- Plain bearing for the hip of a folding robot leg; 80 a year.
- Housing: an aluminium cheek 5 mm thick with an 8 mm bore.
- Shaft: a steel journal, 6.44 mm in diameter.
- On the cheek's outer side, the link's strip is 1.5 mm away and must not rub on aluminium. On the inner side a steel flange may stand only 0.2 mm off, so nothing may protrude there.
- Motion: slow swings through 70°, with no full turns.
- Load: up to 100 N across the axis, plus landing knocks, and light side thrust.
- Dry indoor use. It has to stay in its housing without a fastener.

Slow swinging under 100 N is easy work: 100 / (6.5 × 6.1) = 2.5 MPa. Knocks are the harder case, so the bush is solid phosphor bronze rather than plastic. Solid bronze doesn't lubricate itself, so the journal and the faces that rub are greased at assembly.

The barrel is 5 mm long and ends flush with the cheek's inner face. Its 8.03 mm outside gives 0.03 mm of press in the 8 mm bore, and a 0.3 mm chamfer leads it in. The 6.5 mm bore starts with 0.06 mm of play on the journal, some of which the press takes up.

A flange, 10 mm across and 1.1 mm thick, keeps the strip off the cheek, with 0.4 mm left free, and takes the side thrust that presses the strip inward. Thrust the other way closes the steel flange's 0.2 mm first, so there steel rubs on the aluminium cheek; with light thrust and slow swings, grease is enough. Seat and bore are turned in one chucking, so they are concentric.

The part in FreeCAD (millimetres):

```python
"""Hip bush."""

import FreeCAD as App
import Part
from FreeCAD import Vector

LEAD_IN = 0.3
PRESS = 0.03                    # goes on a shaft that is pressed in
JOURNAL_D = 6.5
CHEEK_THICK = 5
BUSH_D, BUSH_FLANGE_D, BUSH_FLANGE = 8, 10, 1.1


def turned(outline):
    """A round piece about Z from its half section, given as (diameter, z) corners."""
    points = [Vector(d / 2, 0, z) for d, z in outline]
    section = Part.Face(Part.makePolygon(points + points[:1]))
    return section.revolve(Vector(0, 0, 0), Vector(0, 0, 1), 360)


outside = BUSH_D + PRESS

result = turned([(JOURNAL_D, -CHEEK_THICK), (outside - 2 * LEAD_IN, -CHEEK_THICK), (outside, LEAD_IN - CHEEK_THICK), (outside, 0),
                 (BUSH_FLANGE_D, 0), (BUSH_FLANGE_D, BUSH_FLANGE), (JOURNAL_D, BUSH_FLANGE)])
Part.show(result)
```
